Two ball bearings sit flush in the rear face of a motor hub, and their outer rings must be kept from sliding out. One, 19 mm outside with an outer ring open to 17 mm, lies on the axis and carries a 0.3 kg rotor, or about 150 N in a 50 g landing; the other, 9 mm outside and open to 7.6 mm, lies at (0, -22.8) mm and carries only a sensor gear. The face has four M2 threads on a 32 mm circle from 45°, gears turn 1.5 mm behind it, and capacitors stand 19 mm from the axis toward +x, -x and +y; 1,000 joints are built a year.

One plate can hold both bearings, since they share a face. It may touch only the outer rings, so its two holes are 17 and 7.6 mm. That leaves a 1 mm ledge on the large ring and 0.7 mm on the small one.

The gears leave 1.5 mm, so I use 1 mm stainless sheet and keep 0.5 mm of running clearance. A flat laser-cut outline needs no tool, and tumbling takes off the burrs. Stainless 304 also stays practically non-magnetic beside the angle sensors' magnets.

Four M2 screws share the 150 N, under 40 N each. They surround the large bearing, which carries nearly all the load.

The plate is 29 mm wide round the main bearing, clear of the capacitors on three sides. From there it tapers to a tail that ends at y = -30 mm, past the small bearing. Its outer corners have a 3 mm radius.

The part in CadQuery (millimetres):

```python
"""Bearing retainer."""

from math import cos, radians, sin
import cadquery as cq

CLEAR = {2: 2.4, 2.5: 2.9, 3: 3.4}  # clearance holes
BALL_SHOULDER = 17
SMALL_SHOULDER = 7.6
RETAINER_T, RETAINER_CORNER = 1, 3
RETAINER_SIDE = [(5, -30), (14.5, -13), (14.5, 14.5)]
RETAINER_SCREW_R = 16
SENSE_MODULE = 0.6
SENSE_TEETH = 40
IDLER_TEETH = 36
IDLER_AT = (0, -SENSE_MODULE * (SENSE_TEETH + IDLER_TEETH) / 2)


def polar(r, angle):
    return r * cos(radians(angle)), r * sin(radians(angle))


def circle_of(r, count, start=0):
    return [polar(r, start + 360 * k / count) for k in range(count)]


RETAINER_SCREWS = circle_of(RETAINER_SCREW_R, 4, 45)


retainer = (
    cq.Workplane("XY")
    .polyline(RETAINER_SIDE + [(-x, y) for x, y in RETAINER_SIDE[::-1]])
    .close()
    .extrude(RETAINER_T)
    .edges("|Z")
    .fillet(RETAINER_CORNER)
    .faces(">Z")
    .workplane(origin=(0, 0, 0))
    .hole(BALL_SHOULDER)
    .pushPoints([IDLER_AT])
    .hole(SMALL_SHOULDER)
    .pushPoints(RETAINER_SCREWS)
    .hole(CLEAR[2])
)

result = retainer
```
